Six rods carry the small moving platform of a picking robot, ending on balls that lie in one plane: three pairs, 120 degrees apart, each 55 mm from the centre with its balls 100 mm apart, on M8 studs whose shoulders stand 25 mm inward of the balls. An upright tool shaft turns in the centre in two 15 x 32 x 9 mm bearings, whose outer faces lie 10 mm below and 17 mm above that plane, and two hose connectors need an M3 thread each, 33 mm out along a pair's direction and 5 mm below the plane, on the faces that look into one bay between the pairs. Each rod pushes or pulls with up to 350 N, every gram costs speed, splashes are common, and we build 150 a year.

The studs' shoulders are 50 mm apart, so three lobes 50 mm wide reach out from the centre and end 10 mm past the stud axes. I mill them 20 mm thick from 6061 plate, with 10 mm radii in the bays.

To save weight each lobe has a 34 × 14 mm slot through it, which leaves two 8 mm bars. With both rods pulling straight up, 700 N × 19 mm on those bars gives about 12 MPa.

Each pair of studs shares one cross hole, drilled right through and tapped 19 mm deep from both sides, so the two stand in line.

A 44 mm hub rises to 17 mm for the upper bearing. Both bearings sit in 31.99 mm seats against a 9 mm rib with a 28 mm bore, which holds their centres 18 mm apart against tilting. The hose connectors' M3 holes go through the 8 mm bars.

CAD program (build123d, mm):

```python
"""Platform."""

import math
from build123d import *

PLATFORM_R = 55
SECTORS = (0, 120, 240)  # front, right and left drive
SNUG = 0.01
EDGE = 0.5
PITCH = {3: 0.5, 4: 0.7, 5: 0.8, 6: 1, 8: 1.25, 10: 1.5, 16: 2}
TAP_DRILL = {3: 2.5, 4: 3.3, 5: 4.2, 6: 5, 8: 6.8, 10: 8.5, 16: 14}
ARM_W = 50
STUD_DEPTH = 19
PLATFORM_T, PLATFORM_HUB, PLATFORM_TOP, PLATFORM_BAY, PLATFORM_WINDOW = 20, 44, 17, 10, (36, 14, 34)  # window: out, wide, long
TOOL_BEARING = (15, 32, 9)
TOOL_RIB = 28
Y_OUT = 33
Y_SCREW_Z = -5
UP = (Align.CENTER, Align.CENTER, Align.MIN)
DOWN = (Align.CENTER, Align.CENTER, Align.MAX)


def drilled_depth(size, depth):
    return depth + 2 * PITCH[size]


def tapped(size, depth, drilled=None):
    """A tapped hole that goes down from z = 0, with its core hole beyond."""
    with BuildPart() as hole:
        Cylinder(size / 2, depth, align=DOWN)
        Cylinder(TAP_DRILL[size] / 2, drilled or drilled_depth(size, depth), align=DOWN)
    return hole.part


Y_SEATS = [Rot(0, 0, sector) * Pos(side * ARM_W / 2, -Y_OUT, Y_SCREW_Z) * Rot(0, side * 90, 0) for sector, side in ((SECTORS[1], 1), (SECTORS[2], -1))]
STUD_SEATS = [Rot(0, 0, sector) * Pos(side * ARM_W / 2, -PLATFORM_R) * Rot(0, side * 90, 0) for sector in SECTORS for side in (-1, 1)]


def platform_outline():
    with BuildSketch() as outline:
        with PolarLocations(0, len(SECTORS)):
            Rectangle(ARM_W, PLATFORM_R + PLATFORM_T / 2, align=(Align.CENTER, Align.MAX))
        fillet([v for v in outline.vertices() if math.hypot(v.X, v.Y) < PLATFORM_R], PLATFORM_BAY)
    return outline.sketch


def platform_windows():
    with BuildSketch() as windows:
        with PolarLocations(PLATFORM_WINDOW[0], len(SECTORS), start_angle=-90):
            SlotOverall(PLATFORM_WINDOW[2], PLATFORM_WINDOW[1], rotation=90)
    return windows.sketch


with BuildPart() as platform:
    extrude(platform_outline(), amount=PLATFORM_T / 2, both=True)
    chamfer([e for e in platform.edges().filter_by(Plane.XY) if math.hypot(e.center().X, e.center().Y) > PLATFORM_R], PLATFORM_T / 5)
    Cylinder(PLATFORM_HUB / 2, PLATFORM_TOP, align=UP)
    extrude(platform_windows(), amount=PLATFORM_T, both=True, mode=Mode.SUBTRACT)
    low, top, seat = -PLATFORM_T / 2, PLATFORM_TOP, TOOL_BEARING[1] - SNUG
    Hole(TOOL_RIB / 2)
    with Locations((0, 0, low), (0, 0, top)):
        Hole(seat / 2, TOOL_BEARING[2])
    chamfer([e for e in platform.edges().filter_by(GeomType.CIRCLE) if e.radius == seat / 2 and e.arc_center.Z in (low, top)], EDGE)
    with Locations(*STUD_SEATS):
        add(tapped(8, STUD_DEPTH, drilled=ARM_W), mode=Mode.SUBTRACT)
    with Locations(*Y_SEATS):
        Hole(3 / 2, ARM_W / 4)

result = platform.part
```
